Five thousand of these a year close a bearing block and clamp two bearings by their outer rings. Take the outer ring's end face as datum: it spans 21 to 25.4 mm in diameter, the block's 26 mm bore continues 2 mm outward from it, and the bearings may be 0.5 mm narrow, with 0.05 mm of error in bore depth and again in this part. Four M3 x 12 screws on a 24 mm square, with heads 5.5 x 3 mm, enter thread 2 mm inward of the datum and pull with 13.3 kN against up to 6,600 N of thrust; a 22 x 4 mm seal sits inside, 0.5 mm clear of the bearing, and a turning 16 mm nut nose reaches in to 5.5 mm from the datum, with its wider body at 8.5 mm, while the block's nearest edges lie 18 mm from the axis.

All the screw force must reach the ring, so the flange may never touch the block. A 2.7 mm spigot leaves 0.7 mm under it, and 0.1 in the worst case.

- The spigot is 25.96 mm across. It presses from 22.6 to 25.36 mm, about 104 mm², with 128 MPa.
- The 22 mm seal seat is 4.5 deep. It ends at a 3.5 mm web that stops the seal and stiffens the flange. The web's 17 mm hole clears the nut's nose by 0.5 all round.
- Total thickness is 8 mm, 0.5 short of the nut's body. Counterbores of 6 x 3.2 sink the heads and leave 2.1 mm beneath them; shear there is 3,333/(π × 5.5 × 2.1) = 92 MPa.

I saw it from 31.75 mm bright C45 bar, whose cold-drawn strength helps at the counterbores, then mill and drill it. Spigot, pressing face and seat are turned in one chucking, so they run true to each other. It is blackened.

CAD program (build123d, mm):

```python
"""Cover. The face that presses the outer ring lies on z = 0."""

from math import radians, tan
from build123d import *

EDGE = 0.3  # chamfer on machined edges
DEPTH = 24
WALL = 6  # front face to the bearings
BEARING_W = 8
BEARING_D = 26
SEAL_D = 22
SEAL_RECESS = 1.5  # the block's own seal, at its front, lies so far inside the block's front face
LEAD_ANGLE = 30
COVER_W, COVER_CORNER_D, COVER_OUT = 31.75, 43, 6
COVER_GAP = 0.7  # under the flange: the spigot still clamps a pair that is 0.5 narrow (ISO 492)
SPIGOT_D = BEARING_D - 0.04
COVER_HOLE_D = 17  # the web round it stops the seal and stiffens the flange
SCREW_SQUARE = 24
SCREW_HOLE_D, SCREW_CBORE_D, SCREW_CBORE_DEPTH = 3.4, 6, 3.2
PAIR_END = WALL + 2 * BEARING_W
SPIGOT_L = DEPTH + COVER_GAP - PAIR_END
COVER_T = DEPTH + COVER_OUT - PAIR_END
COVER_LEAD_IN = EDGE / tan(radians(LEAD_ANGLE))
COVER_SEAT_DEPTH = WALL - SEAL_RECESS  # the rear seal lies as far from its bearing as the front one

with BuildPart() as cover:
    with BuildSketch(Plane.XY.offset(SPIGOT_L)):
        Rectangle(COVER_W, COVER_W)
        Circle(COVER_CORNER_D / 2, mode=Mode.INTERSECT)
    extrude(amount=COVER_T - SPIGOT_L)
    with BuildSketch():
        Circle(SPIGOT_D / 2)
    extrude(amount=SPIGOT_L)
    Hole(COVER_HOLE_D / 2)
    levels = cover.edges().group_by(Axis.Z)
    chamfer(levels[0] + levels[-1], EDGE)
    with Locations(-Plane.XY):  # seal seat
        Hole(SEAL_D / 2, COVER_SEAT_DEPTH)
    with Locations((0, 0, COVER_LEAD_IN / 2)):
        Cone(SEAL_D / 2 + EDGE, SEAL_D / 2, COVER_LEAD_IN, mode=Mode.SUBTRACT)
    with Locations((0, 0, COVER_T)), GridLocations(SCREW_SQUARE, SCREW_SQUARE, 2, 2):
        CounterBoreHole(SCREW_HOLE_D / 2, SCREW_CBORE_D / 2, SCREW_CBORE_DEPTH)

result = cover.part
```
